In an emergency someone must release a robot's brakes one at a time, and every few years change its backup cells. Both happen at an opening in the side of the base. Datum: the opening's centre, y down.

- Opening: 60 × 112 mm. The machined rim round it is 84 × 134 mm, corners radius 10, in tappable iron.
- Six push buttons: M12 bodies, 14 mm heads, fixed by 14 mm hexagon nuts from behind.
- One battery box: 56 × 48 mm body, 30 deep, in a 64 × 66 mm flange; two M3 screws 58 mm apart on its upright centre line.
- Buttons must be told apart by touch of position, and pressed with a gloved finger.
- Dust and coolant mist.
- 400 a year.

Buttons and battery box must both pass the 60 × 112 mm opening, and that sets the layout. The box goes below, centred at y = 18. The buttons go above in two rows of three, 20 mm apart, so position alone tells one from another. Their nuts, 16 mm over the corners, stay inside the opening with about 2 mm to spare.

Position does not say which axis each button frees, and the wrong brake can drop the arm on whoever is under it. So the axis number stands above each button, 4 mm high, and a line 0.5 mm thick runs close under the heads of the upper row, so that nobody takes the lower row's numbers for the upper's. Between the heads of the two rows 6 mm are free, which hold both with gaps of 0.5 mm. The numbers follow the order in which the buttons are wired: seen from outside, 5, 3, 1 in the upper row and 6, 4, 2 in the lower. Numbers and line are engraved 0.3 mm deep after painting and filled with black enamel, which also covers the steel that they lay bare.

The plate is 3 mm S235, laser-cut to 82 × 132 mm with 9 mm corners, just inside the rim. Steel of this thickness does not give under a firm push, and it takes pressed M3 nuts for the battery box, so nobody has to hold a nut behind the plate.

The box's cut-out is 0.3 mm larger than its body on each side. Four M4 screws at (±35, ±59) sit on the rim, outside the opening.

Against dust and coolant mist the plate is painted, and bedded on the rim in liquid gasket; the battery box's flange and the buttons' heads are bedded on the plate in the same way. Threadlocker seals the screws, whose holes go right through.

The part in FreeCAD (millimetres):

```python
"""Service plate."""

import FreeCAD as App
import Part
from FreeCAD import Vector

CLEAR = {3: 3.4, 4: 4.5, 5: 5.5, 6: 6.6, 8: 9, 10: 11, 12: 13.5, 16: 18}


def grid(xs, ys):
    return [(x, y) for x in xs for y in ys]


SERVICE_PLATE = (-41, 41, -66, 66, 9)  # x0, x1, y0, y1, corner radius; a plate on the base's side, with six brake release buttons and the battery box
SERVICE_T = 3
BUTTONS = grid((-20, 0, 20), (-45, -25))
BUTTON_HEAD = 14
MARK_WIDE, MARK_HIGH, STROKE, MARK_DEPTH = 2.5, 4, 0.5, 0.3  # the engraved axis numbers; the gaps round them are one stroke wide
BARS = {"a": (-1, 1, -1, -1), "b": (-1, -1, -1, 0), "c": (-1, -1, 0, 1), "d": (-1, 1, 1, 1), "e": (1, 1, 0, 1), "f": (1, 1, -1, 0), "g": (-1, 1, 0, 0)}  # of a seven-segment digit; seen from outside, x runs left and y down
DIGITS = ("bc", "abged", "abgcd", "fgbc", "afgcd", "afgedc")  # 1 to 6, in the order of the buttons and their leads
BATTERY_AT = 18
BATTERY_BOX = (56, 48, 30)
SERVICE_BOLTS = grid((-35, 35), (-59, 59))
BATTERY_BOLTS = grid([0], (BATTERY_AT - 29, BATTERY_AT + 29))


def outline(x0, x1, y0, y1, r):
    """A block as thick as the plate, with rounded corners."""
    block = Part.makeBox(x1 - x0, y1 - y0, SERVICE_T, Vector(x0, y0, 0))
    return block.makeFillet(r, [e for e in block.Edges if e.BoundBox.ZLength > SERVICE_T / 2])


def punched(points, d):
    return [Part.makeCylinder(d / 2, SERVICE_T + 2, Vector(x, y, -1)) for x, y in points]


CLINCH = {3: (4.2, 6.3, 1.5), 6: (8.7, 11, 4)}  # hole, body, height
FITTING_HOLE = 12.2  # holes of the buttons and sockets
BATTERY_CUT = (-BATTERY_BOX[0] / 2 - 0.3, BATTERY_BOX[0] / 2 + 0.3, BATTERY_AT - BATTERY_BOX[1] / 2 - 0.3, BATTERY_AT + BATTERY_BOX[1] / 2 + 0.3, 3)


def marks():
    """Centre lines, as x0, x1, y0, y1, of the line under the upper row's heads and of each axis number's bars."""
    (x0, y0), (x1, _) = BUTTONS[0], BUTTONS[-1]
    line = y0 + BUTTON_HEAD / 2 + 1.5 * STROKE
    lines = [(x0 - BUTTON_HEAD / 2, x1 + BUTTON_HEAD / 2, line, line)]
    across, high = (MARK_WIDE - STROKE) / 2, (MARK_HIGH - STROKE) / 2
    for (x, y), digit in zip(BUTTONS, DIGITS):
        middle = y - BUTTON_HEAD / 2 - STROKE - MARK_HIGH / 2
        for left, right, top, bottom in (BARS[bar] for bar in digit):
            lines.append((x + left * across, x + right * across, middle + top * high, middle + bottom * high))
    return lines


def make_service_plate():
    plate = outline(*SERVICE_PLATE).cut(outline(*BATTERY_CUT))
    holes = punched(SERVICE_BOLTS, CLEAR[4]) + punched(BUTTONS, FITTING_HOLE) + punched(BATTERY_BOLTS, CLINCH[3][0])
    for hole in holes:
        plate = plate.cut(hole)
    # engraved in the outer face
    strokes = [
        Part.makeBox(x1 - x0 + STROKE, y1 - y0 + STROKE, MARK_DEPTH, Vector(x0 - STROKE / 2, y0 - STROKE / 2, SERVICE_T - MARK_DEPTH))
        for x0, x1, y0, y1 in marks()
    ]
    engraving = strokes[0].multiFuse(strokes[1:]).removeSplitter()
    return plate.cut(engraving).removeSplitter()


result = make_service_plate()
Part.show(result)
```
